Inside a robot's wrist a 10 mm cross shaft carries a small gear at one end and a belt pulley at the other. It needs a sleeve that holds its bearings and keeps the gear's grease from the belt. The sleeve sits in an iron wall with a 36 mm bore, 15 mm long. Measured outward from the wall's flat face:
- gear-side bearing, 10 x 26 x 8: from -14.5 to -6.5; it arrives already pressed onto the shaft
- lip seal, 10 x 22 x 7: from 2 to 9
- pulley-side bearing, 10 x 26 x 8: from 11 to 19

In one of its two places the sleeve is also the pivot of the swinging wrist, through a 40 x 52 x 7 bearing that starts 5 mm out and takes up to 550 N. In the other it stands in a 44 mm counterbore, 14 mm deep. One design serves both: 800 a year.

Everything here is round and must run true, so the sleeve is turned from C45, from both ends.

Outside, a 36 mm press fit fills the wall's bore. A 43 mm collar then stops it against the face, and clears the 44 mm counterbore. The collar is 5 mm thick, which sets the pivot bearing at its place. Beyond that bearing's 40 mm seat the end drops to 38 mm, so the ring slides over it freely.

Inside, the two bearing seats differ on purpose. The gear-side ring arrives on the shaft and must slide in by hand, so its seat has 0.02 mm of play. It has to go in before the sleeve is pressed into the wall, because that press fit squeezes the seat by almost 0.02 mm and leaves the ring hardly any play. The outer ring at the pulley end is pressed. Between them lie a 20 mm bore and the seal's 22 mm seat.

The 550 N act only about 9 mm from the face, and bend the sleeve by about 1 MPa where it enters the wall. The bearings set the sizes, not strength.

The part in CadQuery (millimetres):

```python
"""Trunnion: the sleeve, with z pointing outward along the shaft and the wall's flat face at z = 42."""

import cadquery as cq
import math

PRESS = 0.03
RING_FIT = 0.01
SLIP_FIT, SHIM_T = 0.02, 0.5  # play of the gear-side ring; shims are picked from 0.3 to 0.7 to set mesh and end play
LEAD_IN = 0.5


def stepped(start, outside, inside=(), edge=LEAD_IN):
    """Half section (r, z) of a turned piece from its steps (diameter, up to z), with every outer corner chamfered."""
    def chain(steps):
        return [p for (d, z), low in zip(steps, [start, *(s[1] for s in steps)]) for p in ((d / 2, low), (d / 2, z))]

    points, out = chain(outside) + chain(inside or [(0, outside[-1][1])])[::-1], []
    for a, b, c in zip(points[-1:] + points, points, points[1:] + points[:1]):
        if b[0] and (b[0] - a[0]) * (c[1] - b[1]) > (b[1] - a[1]) * (c[0] - b[0]):
            size = min(edge, 0.4 * math.dist(a, b), 0.4 * math.dist(b, c))
            out += [tuple(round(q + (p - q) * size / math.dist(b, end), 4) for p, q in zip(end, b)) for end in (a, c)]
        else:
            out.append(b)
    return out


def turn(section):
    """Revolves a half section (r, z) about the z axis."""
    return cq.Workplane("XZ").polyline(section).close().revolve(360, (0, 0, 0), (0, 1, 0))


BEARINGS = {"6000": (10, 26, 8), "6804": (20, 32, 7), "6807": (35, 47, 7), "6808": (40, 52, 7)}
SMALL_MITRE_END = 27
NOSE_NEAR = -42
TRUNNION_D = 36
TRUNNION_END, TRUNNION_SEAL, TRUNNION_SEAL_Z = 61, 22, 44
TRUNNION_BEARINGS = (SMALL_MITRE_END + SHIM_T, TRUNNION_END - BEARINGS["6000"][2])
TRUNNION = stepped(SMALL_MITRE_END, [(TRUNNION_D + PRESS, -NOSE_NEAR), (43, 47), (BEARINGS["6808"][0], 55), (38, TRUNNION_END)],
                   [(BEARINGS["6000"][1] + SLIP_FIT, TRUNNION_BEARINGS[0] + BEARINGS["6000"][2]), (20, TRUNNION_SEAL_Z), (TRUNNION_SEAL, TRUNNION_BEARINGS[1]),
                    (BEARINGS["6000"][1] - RING_FIT, TRUNNION_END)])

result = turn(TRUNNION)
```
